Background: a sheet-steel gate straddles the shank of a fall-arrest hook and turns on this pin, which is fitted after the gate and must never come out.

- Shank: 10 mm thick, central, with a 6.5 mm bore in anodised aluminium.
- Gate: two cheeks of 1.5 mm hardened stainless, 19.8 mm apart over their outer faces. The hole is 6.5 mm in one cheek and 5 mm in the other.
- The gate swings 48° many times a day and must stay free after fitting.
- Worst load: 6 kN along the gate, shared by the two cheeks.
- At most 26 mm over both ends, the thickness of the whole hook.
- Rain and cement dust; oiled now and then.
- 30,000 a year.

Setting a plain rivet would squeeze the cheeks onto the shank and jam the gate. This one has a shoulder: the 6.42 mm shank ends at the inner face of the far cheek, and only a 4.92 mm tail goes through. Spreading the tail to 7.4 mm clamps that one cheek against the shoulder, and the channel keeps its width.

It is cold headed from 304 stainless wire, which resists the weather and hardens as it is formed. The tail shears at 3,000 / 19 ≈ 160 MPa. Bending is harder on it: from the middle of the cheek, across the 3.4 mm gap and a quarter of the way through the shank, the lever is 0.75 + 3.4 + 2.5 = 6.65 mm, and the stress at mid-length reaches about 3,000 x 6.65 / 26 ≈ 770 MPa. Headed 304 can yield at its surface below that, so the worst load may leave the pin bent. Yielded right through, it still carries the load if its yield strength is at least 3,000 x 6.65 / 44 ≈ 450 MPa. Soft 304 has only some 200 MPa, so the hardening is needed, along the 6.42 mm length as well as in the heads, and a pull test must confirm it. Heading hardly works that length, so the wire must be bought cold drawn, with a yield strength of at least 450 MPa.

The 0.08 mm of play lets the gate turn. A small cone at the shoulder leads the pin into the bores. The low domed heads, 1.3 mm high, bring it to 22.4 mm overall.

The model, in CadQuery:

```python
"""Gate rivet."""

import math

import cadquery as cq

GATE_T = 1.5
GATE_W = 19.8
BORE_D = 6.5
HEAD_D, HEAD_H, HEAD_RIM = 7.6, 1.3, 0.4
TAIL_HOLE_D, SPREAD_D, RIVET_PLAY, RIVET_LEAD = 5, 7.4, 0.08, (0.3, 0.6)  # the cone at the shoulder leads the shank into the bores
RIVET_D, TAIL_D = BORE_D - RIVET_PLAY, TAIL_HOLE_D - RIVET_PLAY
width = GATE_W
t = GATE_T

near, far, shoulder = width / 2, -width / 2, t - width / 2


def dome_middle(diameter):
    """Radius and drop below the crown, halfway along a dome's arc."""
    rise = HEAD_H - HEAD_RIM
    radius = ((diameter / 2) ** 2 + rise**2) / (2 * rise)
    angle = math.asin(diameter / 2 / radius) / 2
    return radius * math.sin(angle), radius * (1 - math.cos(angle))


head_x, head_drop = dome_middle(HEAD_D)
spread_x, spread_drop = dome_middle(SPREAD_D)

rivet = (
    cq.Workplane("XZ")
    .moveTo(0, near + HEAD_H)
    .threePointArc((head_x, near + HEAD_H - head_drop), (HEAD_D / 2, near + HEAD_RIM))
    .lineTo(HEAD_D / 2, near)
    .lineTo(RIVET_D / 2, near)
    .lineTo(RIVET_D / 2, shoulder + RIVET_LEAD[1])
    .lineTo(RIVET_D / 2 - RIVET_LEAD[0], shoulder)
    .lineTo(TAIL_D / 2, shoulder)
    .lineTo(TAIL_D / 2, far)
    .lineTo(SPREAD_D / 2, far)
    .lineTo(SPREAD_D / 2, far - HEAD_RIM)
    .threePointArc((spread_x, far - HEAD_H + spread_drop), (0, far - HEAD_H))
    .close()
    .revolve(360, (0, 0, 0), (0, 1, 0))
)

result = rivet
```
